Three indicator lamps on a toy remote's circuit board shine through its front. The openings need a filling that lets the light out and keeps dust and fingernails out, fitted from inside in one movement.

Measured from the middle opening, on the inner face of the front: the openings are centred at x = -14, 0 and 14 mm, each 5.5 mm wide and 2 mm high, through a 1.6 mm wall. The inner face is flat for 7 mm above and below their line and for 22 mm to each side of the middle. The circuit board lies 18 mm behind it. The lens carries no load. One goes into each of 100,000 remotes a year.

Three loose windows would mean three tiny pieces to place, so one moulding fills all the openings. Polystyrene passes the light and takes glue well.

A backing plate, 36.5 by 5 mm and 1.2 mm thick, lies flat on the inner face. It laps each opening by 1.5 mm above and below, which is where the glue goes. Three blocks of 5.3 by 1.8 mm stand on it and enter the openings with 0.1 mm of play all round, so they also locate the lens.

The blocks are 1.3 mm high and end 0.3 mm below the outside of the front, where they are less easily scratched. With its flat back, the lens parts there in a plain two-part mould.

CAD program (CadQuery, mm):

```python
"""Lamp lens."""

import cadquery as cq

PLAY = 0.2  # between moulded pieces that slide or drop together
SHELL = 1.6
LAMPS, LAMP = [(x * 14, 112.5) for x in (-1, 0, 1)], (5.5, 2)


result = (
    cq.Workplane("XY", origin=(0, 0, -1.2))
    .rect(2 * LAMPS[-1][0] + LAMP[0] + 3, LAMP[1] + 3)
    .extrude(1.2)
    .edges("|Z")
    .fillet(1)
)

windows = (
    cq.Workplane("XY")
    .pushPoints([(x, 0) for x, _ in LAMPS])
    .rect(LAMP[0] - PLAY, LAMP[1] - PLAY)
    .extrude(SHELL - 0.3)
)

result = result.union(windows)
```
